On each side of a tracked robot, the frame plate that carries the wheels stands off from the hull. Three square tubes bridge the gap. This part joins them, above and below, so that the bridge doesn't twist.

Requirements:
- Gap between hull side and frame plate: 70.7 mm, both flat, upright steel.
- Tubes: 31.75 mm square, running across the gap, with centres at 0, 275 and 540 mm along the hull.
- Worst load: one wheel lands with 5 kN, straight up, 124 mm outboard of the hull side.
- The space between the tubes should end up closed against mud.
- Four per robot, 120 a year.

The landing wheel bends the bridge with 5,000 × 0.124 = 620 N m. Three tubes alone would take that one by one. A plate over them and one under them turn the bridge into a closed box, in which one plate pulls and the other pushes.

The plates' middles are 34.8 mm apart, so each carries 620 / 0.0348 = 17.8 kN. In 3.04 mm sheet, with only a quarter of the length working near the loaded wheel, that averages about 41 MPa. I estimate local peaks of 175 MPa, still to be tested. S235 holds that, and it welds to the hull without trouble.

The shape is a plain rectangle, laser-cut: 70.7 mm wide to fill the gap and 571.8 mm long to end flush with the outer tubes. It needs no holes or folds, and one blank serves above, below, right and left.

The part in build123d (millimetres):

```python
"""Sponson shelf. y runs along the hull; the first tube's centre, 0 in the brief, lies at y = -155."""

import math
from build123d import *

T3 = 3.04
T6 = 6.35
T8 = 7.94
HULL_X = 250
HULL_OUT = HULL_X + T6
TRACK_X = 380
FRAME_IN = 45
FRAME_OUT = FRAME_IN + T8
STUB_Y = (-155, 120, 385)
STUB_SIZE = 31.75
SPONSON_W = TRACK_X - FRAME_OUT - HULL_OUT


def outline(points, plane=Plane.XY):
    """A sketch through corners (u, v); a third number rounds the corner, or chamfers it if negative."""
    corners = []
    for a, p, b in zip(points[-1:] + points[:-1], points, points[1:] + points[:1]):
        here, size = Vector(*p[:2]), p[2] if len(p) > 2 else 0
        u, v = (Vector(*a[:2]) - here).normalized(), (Vector(*b[:2]) - here).normalized()
        half = math.radians(u.get_angle(v)) / 2
        back = size / math.tan(half) if size > 0 else -size
        crest = here + (u + v).normalized() * size * (1 / math.sin(half) - 1) if size > 0 else None
        corners.append((here + u * back, crest, here + v * back))
    with BuildSketch(plane) as sketch:
        with BuildLine():
            for (start, crest, end), following in zip(corners, corners[1:] + corners[:1]):
                if crest is not None:
                    ThreePointArc(start, crest, end)
                for p, q in ((start, start if crest is not None else end), (end, following[0])):
                    if (p - q).length > 1e-6:
                        Line(p, q)
        make_face()
    return sketch.sketch


def oblong(u0, u1, v0, v1, r=0):
    return [(u0, v0, r), (u1, v0, r), (u1, v1, r), (u0, v1, r)]


def plate(points, t, plane=Plane.XY):
    """A flat blank that stands on the plane."""
    extrude(outline(points, plane), t, dir=plane.z_dir)


with BuildPart() as part:
    plate(oblong(-SPONSON_W / 2, SPONSON_W / 2, STUB_Y[0] - STUB_SIZE / 2, STUB_Y[-1] + STUB_SIZE / 2), T3)

result = part.part
```
